To balance a camera on its tilt and roll axes, it must slide fore and aft, and also sideways, and then be locked. This part lies between the camera's plate and the shelf below it.

- Camera plate: a dovetail on its underside, 44 mm wide at the bottom, 6 mm deep, with 60° flanks. It runs fore and aft, and enters from the rear. Once it is in, two M4 screws go into its underside, one ahead of this part and one behind; their heads, 4 mm high, meet this part's ends and keep the camera from sliding out should the knob work loose.
- Shelf: a flat bar, 50 mm from front to rear, running sideways. Its slots allow 5 mm each way.
- From below, through the slots: two M5 screws, 28 mm to each side of the middle, hold this part; an M6 knob in the middle locks the plate.
- Load: 10 kg, 108 N in flight, centred 60 mm above, in any attitude, even upside down.
- No play once locked: the picture would show it.
- 20 a year, used outdoors.

Two slides cross in one block, so their faces must be square to each other. I mill it from 6061-T6 plate, 60 mm long and 68 mm wide.

On top runs the dovetail slot, with 0.05 mm of play a side. It is 5.9 mm deep, so the tail rests on its floor and the plate stays 0.1 mm clear above. The M6 knob comes up through the middle and pushes the tail against both flanks, which takes out the play. At the rear the slot flares over 10.7 mm at the top and 3.9 mm at the floor, to help the crew find it with a heavy camera in hand.

Below, two lips 5 mm wide and 3 mm deep straddle the shelf and keep the block square while it slides.

The M5 threads run through the full 13 mm beside the slot. The width of 68 mm leaves about 3.5 mm of metal on either side of them. Under the slot 7 mm remains.

The model, in FreeCAD:

```python
"""Saddle. Its lips straddle the shelf; the camera's plate enters its dovetail by a flared mouth.

The origin lies on the lens's axis, 58.1 mm above the top face; x runs forward, and the block's middle is at x = 5.
"""

from math import radians, tan
import FreeCAD as App
import Part
from FreeCAD import Vector

CAMERA_BASE = -48
PLATE_T = 10
DOVETAIL_W, DOVETAIL_H, DOVETAIL_ANGLE = 44, 6, 60
SADDLE_REAR, SADDLE_FRONT, SADDLE_W, SADDLE_T, SADDLE_LIP, SADDLE_SCREWS = -25, 35, 68, 13, (5, 3), (-28, 28)
SADDLE_TOP = CAMERA_BASE - PLATE_T - 0.1
SHELF_T = 12


def block(xs, ys, zs):
    return Part.makeBox(abs(xs[1] - xs[0]), abs(ys[1] - ys[0]), abs(zs[1] - zs[0]), Vector(min(xs), min(ys), min(zs)))


SHELF_REAR, SHELF_FRONT, SHELF_TOP = SADDLE_REAR + SADDLE_LIP[0], SADDLE_FRONT - SADDLE_LIP[0], SADDLE_TOP - SADDLE_T
SHELF_BOTTOM = SHELF_TOP - SHELF_T


def dovetail(top, play, x):
    """The dovetail's section at x, hanging from top."""
    wide, flank = DOVETAIL_W / 2 + play, 1 / tan(radians(DOVETAIL_ANGLE))
    low = CAMERA_BASE - PLATE_T - DOVETAIL_H
    points = [(-wide, low), (wide, low), (wide - (top - low) * flank, top), ((top - low) * flank - wide, top)]
    return Part.Face(Part.makePolygon([Vector(x, y, z) for y, z in points + points[:1]]))


LOCK_X = (SADDLE_REAR + SADDLE_FRONT) / 2
PLATE_BOTTOM = CAMERA_BASE - PLATE_T - DOVETAIL_H

mouth = [(SADDLE_REAR, DOVETAIL_W / 2 + 2), (SADDLE_REAR + 12, DOVETAIL_W / 2 - 4)]

saddle = block((SADDLE_REAR, SADDLE_FRONT), (-SADDLE_W / 2, SADDLE_W / 2), (SHELF_TOP - SADDLE_LIP[1], SADDLE_TOP))
upright = [e for e in saddle.Edges if e.BoundBox.ZLength > 1]
saddle = saddle.makeFillet(3, upright)
saddle = saddle.cut(
    block((SHELF_REAR - 0.05, SHELF_FRONT + 0.05), (-SADDLE_W, SADDLE_W), (SHELF_BOTTOM, SHELF_TOP))
)

slot = dovetail(SADDLE_TOP, 0.05, -(SADDLE_FRONT + 1)).extrude(Vector(2 * (SADDLE_FRONT + 1), 0, 0))
saddle = saddle.cut(slot)

outline = [(x, -y) for x, y in mouth] + mouth[::-1]
flare = Part.Face(Part.makePolygon([Vector(x, y, PLATE_BOTTOM) for x, y in outline + outline[:1]]))
saddle = saddle.cut(flare.extrude(Vector(0, 0, DOVETAIL_H)))

saddle = saddle.cut(Part.makeCylinder(6 / 2, SADDLE_T, Vector(LOCK_X, 0, SHELF_TOP)))
for y in SADDLE_SCREWS:
    saddle = saddle.cut(Part.makeCylinder(5 / 2, SADDLE_T, Vector(LOCK_X, y, SHELF_TOP)))

result = saddle.removeSplitter()
Part.show(result)
```
